The robot's head, 130 kg, hangs under this plate; 60 a year. All places are from its centre. Steel beams 70 wide lie on top, with centre lines at x = ±315 and y = ±315.

The head's flat top is 700 x 480. Its M16 bolts come up at (±328, ±205) and enter by 17 mm. Two 10 mm dowels stand 12 mm proud at (±250, 0): a head that was taken down must return to its place. Slings pass to eye bolts at (0, ±180). Four motors, 100 square, rise through; one stands at (190, -200), with plugs reaching 84 toward +y, the rest follow by quarter turns. The cover round that motor is open on top, from x = 46.5 to 305 and y = -305 to -115. A 200 mm cable way in the middle gets a lid on four M6, circle 228. Arms swing up beyond x = ±285, within 90 mm of width. Shaking: 350 N.

I cut the plate from 20 mm S235 by plasma. The M16 threads are in the plate itself, so the head can be bolted from below. Four lobes run out over the open covers and reach 25 mm under the beams at y = ±315, where they are welded.

Welding pulls the plate out of flat. The head's seat is therefore milled afterwards, 2 mm deep and 500 wide, and 18 mm remains for the 17 mm of bolt. That is only 1 mm to spare, since the beams at x = ±315 close the M16 holes from above, and a warped plate can lose more than 2 mm in places. A bolt that meets the beam no longer clamps the head. Each hole is therefore gauged after milling; where it is less than 18 mm deep, its bolt gets one more 3 mm washer and enters by 14 mm. Four 6.6 mm holes in the lobes hold the plate meanwhile. In the same set-up the dowels get a hole of 10.05 and a slot 14 long: the hole fixes the place, the slot only the turn.

The motor windows are 124 x 164, set 20 mm inward to pass the plugs, with 12 mm or more all round. Two of them, round (180, 190) and (-180, -190), break 7 mm out through the plate's edge and leave it open for 16 mm beside the lobe. That can stay: the head's bolts hang right under the beams at x = ±315, and the lobe is welded to its own beam. The slings get 60 mm holes, and the arms a notch at either end.

CAD program (build123d, mm):

```python
"""Roof plate. The head hangs under it. Its four lobes lie over the covers; the motors and their warm air rise through the windows."""

import math
from build123d import *

BASE_R = 200
ROOF_T, ROOF_L, ROOF_W = 20, 770, 490
SEAT_DEPTH, SEAT_W, SEAT_CLAMPS = 2, 500, (536, 536)  # the head's seat, milled flat after welding, and four holes that hold the plate meanwhile
HEAD_DOWEL = 10
HEAD_DOWEL_X = 250
EYE_Y = 180
EYE_WINDOW = 60
PIN_PLAY, PIN_SLOT = 0.05, 4  # of a locating dowel in its hole, and along its slot
ROOF_WINDOW, ROOF_WINDOW_IN = (124, 164), 20  # passes a motor with its plugs
ROOF_LID_PCD = 228
ROOF_LID_THREAD = 10
TOP_CORNER = 12
TOP_HOLE = 200
ARM_NOTCH_X, ARM_NOTCH_W = 285, 90  # a side arm swings up into it
MOUNT_BOLTS = [(sx * 328, sy * 205) for sx in (-1, 1) for sy in (-1, 1)]  # M16
WALL_X = 48
COVER_T, COVER_CORNER, COVER_OUT, COVER_IN = 1.5, 20, 305, 115
COVER_FROM = WALL_X - COVER_T
COVER_MID = ((COVER_FROM + COVER_OUT) / 2, -(COVER_IN + COVER_OUT) / 2)
MOTOR_X = 190
PITCH = {3: 0.5, 4: 0.7, 5: 0.8, 6: 1, 8: 1.25, 10: 1.5, 16: 2}
TAP_DRILL = {3: 2.5, 4: 3.3, 5: 4.2, 6: 5, 8: 6.8, 10: 8.5, 16: 14}
CLEAR = {3: 3.4, 4: 4.5, 5: 5.5, 6: 6.6, 8: 9, 16: 17.5}
UP, DOWN = (Align.CENTER, Align.CENTER, Align.MIN), (Align.CENTER, Align.CENTER, Align.MAX)


def bore(d, depth):
    Cylinder(d / 2, depth, align=DOWN, mode=Mode.SUBTRACT)


def tapped(d, depth):
    """A blind thread, drilled three pitches deeper."""
    bore(d, depth)
    bore(TAP_DRILL[d], depth + 3 * PITCH[d])


def circle_of(pcd, count, start=0.0):
    return [(pcd / 2 * math.cos(a), pcd / 2 * math.sin(a)) for a in (math.radians(start + 360 * k / count) for k in range(count))]


def corners(size, about=(0, 0)):
    return [(about[0] + sx * size[0] / 2, about[1] + sy * size[1] / 2) for sx in (-1, 1) for sy in (-1, 1)]


ROOF_LID_HOLES = circle_of(ROOF_LID_PCD, 4)
HEAD_DOWELS, EYES = [(s * HEAD_DOWEL_X, 0) for s in (-1, 1)], [(0, s * EYE_Y) for s in (-1, 1)]


def hole_and_slot(d, places):
    """For two dowels: the first fixes the place, the second only the turn."""
    (x0, y0), (x1, y1) = places
    with BuildSketch() as pair:
        with Locations(places[0]):
            Circle((d + PIN_PLAY) / 2)
        with Locations(places[1]):
            SlotOverall(d + PIN_SLOT, d + PIN_PLAY, rotation=math.degrees(math.atan2(y1 - y0, x1 - x0)))
    return pair.sketch


with BuildPart() as roof:
    with BuildSketch() as outline:
        Rectangle(ROOF_L, ROOF_W)
        with PolarLocations(0, 4), Locations(COVER_MID):
            Rectangle(COVER_OUT - COVER_FROM, COVER_OUT - COVER_IN)
        with PolarLocations(ARM_NOTCH_X, 2):
            Rectangle(ROOF_L, ARM_NOTCH_W, align=(Align.MIN, Align.CENTER), mode=Mode.SUBTRACT)
        fillet([v for v in outline.vertices() if abs(abs(v.Y) - ROOF_W / 2) > 1 or abs(v.X) > ROOF_L / 2 - 1], COVER_CORNER)
        Circle(TOP_HOLE / 2, mode=Mode.SUBTRACT)
        with PolarLocations(0, 4), Locations((MOTOR_X, ROOF_WINDOW_IN - BASE_R)):
            RectangleRounded(*ROOF_WINDOW, TOP_CORNER, mode=Mode.SUBTRACT)
        with Locations(*MOUNT_BOLTS):
            Circle(16 / 2, mode=Mode.SUBTRACT)  # M16
        with Locations(*EYES):
            Circle(EYE_WINDOW / 2, mode=Mode.SUBTRACT)
        with Locations(*corners(SEAT_CLAMPS)):
            Circle(CLEAR[6] / 2, mode=Mode.SUBTRACT)
    extrude(amount=ROOF_T)
    Box(ROOF_L, SEAT_W, SEAT_DEPTH, align=UP, mode=Mode.SUBTRACT)
    extrude(hole_and_slot(HEAD_DOWEL, HEAD_DOWELS), amount=ROOF_T, mode=Mode.SUBTRACT)
    with Locations(*[(x, y, ROOF_T) for x, y in ROOF_LID_HOLES]):
        tapped(6, ROOF_LID_THREAD)

result = roof.part
```
